- Ties together the front of a welded tower that carries the lifting boom of a glass handler.
- Two side cheeks, 20 mm thick, have inner faces 260 mm apart. Their front edges slope at 60° and are 857 mm long. Datum: the foot of that slope, measured up it.
- The cheeks' corners are rounded: the curve takes 11 mm of the slope at the foot and 9 mm at the top.
- The boom, 200 mm wide, swings up and down between the cheeks and through this plane.
- A lift cylinder with a 92 mm barrel also passes through on the centre line. Its axis crosses at 147 mm with the boom down and at about 460 mm with it up.
- Load: a pane held to one side twists the boom by about 1.9 kN·m, which tries to rack the cheeks.
- Outdoor use, painted. One per machine, 40 machines a year.

The cheeks need a tie, but boom and cylinder need the middle of the opening. The plate is therefore a U, laser cut from 8 mm S355 and welded between the cheeks.

Its full width is 260 mm. The throat is 220 mm wide, which leaves 10 mm on each side of the boom. What remains beside it is a 20 mm strip along each cheek, which stiffens the cheek's front edge.

The tie proper is at the foot, from 15 to 70 mm up the slope. With the boom down, the barrel's underside crosses at about 93 mm, so it clears the tie by some 20 mm. From there the throat widens along a slant up to 160 mm, which puts gussets in the corners where racking bends the U most. The inner corners have a 10 mm radius.

The plate stops 15 mm short of both ends of the slope, past the cheeks' rounded corners, so it has a straight edge to weld to.

The model, in CadQuery:

```python
"""Tower front. v runs up the cheeks' sloping edge."""

from math import dist
import cadquery as cq

TOWER_HALF = 130
TOWER_TOP = 1537
TOWER_FOOT = (1625, 797)
TOWER_HEAD = 2058
TOWER_PLATE_T = 8
TOWER_THROAT = 110
EDGE_BREAK = 0.3  # blanks for paint are brushed until their cut edges are broken so far; it is drawn on the edges that a hand meets


def both_sides(points):
    """A half outline with its mirror image across u = 0."""
    return [*points, *((-u, v) for u, v in reversed(points))]


broken = EDGE_BREAK

length = dist(TOWER_FOOT, (TOWER_HEAD, TOWER_TOP)) - 15
plate = (
    cq.Workplane("XY")
    .polyline(both_sides([(TOWER_HALF, 15), (TOWER_HALF, length), (TOWER_THROAT, length), (TOWER_THROAT, 160), (55, 70)]))
    .close()
    .extrude(TOWER_PLATE_T)
    # the corners of the throat
    .edges("|Z")
    .filter(lambda e: 60 < e.Center().y < 170)
    .fillet(10)
    # the rim, on both faces
    .faces("|Z")
    .edges()
    .chamfer(broken)
)

result = plate
```
